Between a gearmotor's pinion and the geared rim of a belt spool sits one intermediate gear, which is what this brief asks for. Heights are from the housing's middle plane.

- Pinion: 12 teeth, module 1.5, 25 degrees, steel, 18.75 mm away.
- Spool: 84 teeth, glass-filled nylon, 73.05 mm away, which includes 0.3 mm for the spool's float.
- Both mates have teeth 2.41 mm thick at the pitch circle. Working backlash: 0.2 mm.
- The mates' teeth begin at height −0.5. Below that the spool has a flange of R64.5.
- Fixed shaft: hardened pin, 6 mm. Housing faces at ±8.3.
- Torque at the pinion: 2.1 N m steady at 61 rpm, 2.7 N m briefly.
- Wood dust; no relubrication for 1,500 hours.
- 12,000 a year.

The distances leave room for 13 teeth: 1.5 × (12 + 13)/2 = 18.75 mm. The brief peak puts 2.7/0.009 = 300 N on a tooth, so the gear is steel. Pressing and sintering form the teeth without cutting. The bore runs in the grease that it gets at assembly. It is hardened, and the bore is ground to 6.05 mm for 0.05 mm of play.

The mates' teeth are thick, so these are thinned to 2.11 mm: 4.71 − 2.41 − 2.11 leaves about the 0.2 mm of backlash. Root fillets of 0.55 mm relieve the thin teeth.

The toothed part runs from −0.5 to 8.1 mm. Lower down, a full gear would hit the spool's flange, since 73.05 − 11.25 is less than 64.5. There the gear continues as a 12 mm hub, which clears the flange by 2.5 mm. The hub lengthens the bore to 16.2 mm. That steadies the gear against its off-centre load and leaves 0.2 mm of end play at each face.

The part in FreeCAD (millimetres):

```python
"""Idler gear."""

import math
import FreeCAD as App
import Part
from FreeCAD import Vector

ARM_HALF_H = 10.9
ARM_PLATE = 2.6
MODULE, PRESSURE_ANGLE, BACKLASH = 1.5, 25, 0.2  # at this angle 12 teeth need no undercut
TOOTH_SHIFT = 0.15
IDLER_TEETH = 13
ROOT_FILLET = 0.55  # the steel teeth stand on fillets
GEAR_Z = -0.5
END_PLAY = 0.2
IDLER_HUB_D = 12
IDLER_BORE = 6.05


def polar(r, angle, about=Vector(0, 0, 0)):
    return about + Vector(r * math.cos(math.radians(angle)), r * math.sin(math.radians(angle)), 0)


ARM_ROOM = ARM_HALF_H - ARM_PLATE
GEAR_TOP = ARM_ROOM - END_PLAY


def gear_outline(teeth):
    """Involute spur teeth, the first one on +x."""
    thickness = (math.pi * MODULE - BACKLASH) / 2 - TOOTH_SHIFT
    pitch_r = MODULE * teeth / 2
    base_r = pitch_r * math.cos(math.radians(PRESSURE_ANGLE))
    tip_r, root_r = pitch_r + MODULE, pitch_r - 1.25 * MODULE
    knots = [base_r, base_r + (tip_r - base_r) / 4, tip_r]  # a pinion's flank curves fast near its base circle

    def involute(r):
        return math.tan(math.acos(base_r / r)) - math.acos(base_r / r)

    def half_angle(r):
        return math.degrees(thickness / (2 * pitch_r) + involute(pitch_r) - involute(max(r, base_r)))

    # each root fillet touches the root circle and the radial foot of the flank
    fillet_r = root_r + ROOT_FILLET
    fillet_angle = math.degrees(math.asin(ROOT_FILLET / fillet_r))
    foot_r = math.sqrt(fillet_r ** 2 - ROOT_FILLET ** 2)
    root_angle = half_angle(root_r) + fillet_angle

    edges = []
    for k in range(teeth):
        middle, step = 360 * k / teeth, 360 / teeth

        def at(r, side):
            return polar(r, middle + side * half_angle(r))

        def flank(side):
            """One side of the tooth, from the root to the tip."""
            center = polar(fillet_r, middle + side * root_angle)
            toward_corner = middle + side * (half_angle(root_r) + fillet_angle / 2 - 135)
            fillet = Part.Arc(polar(root_r, middle + side * root_angle),
                              polar(ROOT_FILLET, toward_corner, center),
                              at(foot_r, side)).toShape()
            foot = Part.LineSegment(at(foot_r, side), at(base_r, side)).toShape()
            return [fillet, foot] + [Part.Arc(at(r0, side), at((r0 + r1) / 2, side), at(r1, side)).toShape()
                                     for r0, r1 in zip(knots, knots[1:])]

        edges += flank(-1)
        edges.append(Part.Arc(at(tip_r, -1), polar(tip_r, middle), at(tip_r, 1)).toShape())
        edges += reversed(flank(1))
        edges.append(Part.Arc(polar(root_r, middle + root_angle),
                              polar(root_r, middle + step / 2),
                              polar(root_r, middle + step - root_angle)).toShape())
    return Part.Face(Part.Wire(edges))


outline = gear_outline(IDLER_TEETH)
outline.translate(Vector(0, 0, GEAR_Z))
gear = outline.extrude(Vector(0, 0, GEAR_TOP - GEAR_Z))
hub = Part.makeCylinder(IDLER_HUB_D / 2, GEAR_Z + GEAR_TOP, Vector(0, 0, -GEAR_TOP))
bore = Part.makeCylinder(IDLER_BORE / 2, 2 * GEAR_TOP, Vector(0, 0, -GEAR_TOP))

result = gear.fuse(hub).cut(bore).removeSplitter()
Part.show(result)
```
